To limit a cabinet handle to a quarter turn, this piece rides on the handle's shaft and strikes two fixed zinc lugs, with 10.5 Nm at worst; the same piece has to serve left- and right-hung doors. The shaft is 13.88 mm in diameter with two flats 11 mm apart, which lie upright when the lever points down, closed. Round the shaft's axis the lugs fill radii 12.3 to 14 mm and stand 5.4 mm high, their facing ends lie 10 degrees below the horizontal on either side, and the space between them underneath is free; yearly need is 20,000.

The facing ends of the lugs are 160 degrees apart. For 90 degrees of travel the nose must fill the other 70.

The nose reaches a 14 mm radius and the rest of the washer 11 mm, which passes inside the lugs. At a mean radius of 13.15 mm the stop force is 10.5 / 0.01315 = 800 N. The washer is 7 mm thick, so the nose covers the lugs' full height, and its roots are rounded to 1.5 mm.

The bore has 0.15 mm of play on the shaft, which lets it rock about 1 degree. The bore is therefore set 1 degree round from the nose, so that the lever stops in line when closed. At the open end offset and play add up, and the lever goes about 2 degrees past the quarter turn. Turned over, nose and offset both change sides and suit the other door.

One outline of constant thickness can be pressed and sintered in steel, with no machining, then hardened against the blows.

The part in FreeCAD (millimetres):

```python
"""Stop washer. Turned over, it serves a door of the other hand"""

from math import hypot

import FreeCAD as App
import Part
from FreeCAD import Vector

BORE = 14
LUG_R = 14
TURN = 90
JOURNAL = BORE - 0.12
FLATS, STOP_T, STOP_R, STOP_NOSE, STOP_ROOT = 11, 7, 11, 70, 1.5
STOP_PLAY, BACKLASH = 0.15, 1  # the nose leads by the flats' play, so that the lever stops in line when closed

ORIGIN, Z = Vector(0, 0, 0), Vector(0, 0, 1)


def double_d(diameter, flats, rotation=0):
    section = Part.makeBox(flats, 2 * diameter, STOP_T, Vector(-flats / 2, -diameter, 0))
    return Part.makeCylinder(diameter / 2, STOP_T).common(section).rotated(ORIGIN, Z, rotation)


middle = -90 - TURN / 2
nose = Part.makeCylinder(LUG_R, STOP_T, ORIGIN, Z, STOP_NOSE).rotated(ORIGIN, Z, middle - STOP_NOSE / 2)

# The disc's seam is turned into the nose, where it vanishes
disc = Part.makeCylinder(STOP_R, STOP_T).rotated(ORIGIN, Z, middle)
washer = disc.fuse(nose).removeSplitter()

roots = [
    e
    for e in washer.Edges
    if abs(e.tangentAt(e.FirstParameter).z) > 0.9 and hypot(e.CenterOfMass.x, e.CenterOfMass.y) < STOP_R + 1
]
washer = washer.makeFillet(STOP_ROOT, roots)
washer = washer.cut(double_d(JOURNAL + STOP_PLAY, FLATS + STOP_PLAY, BACKLASH))

result = washer
Part.show(result)
```
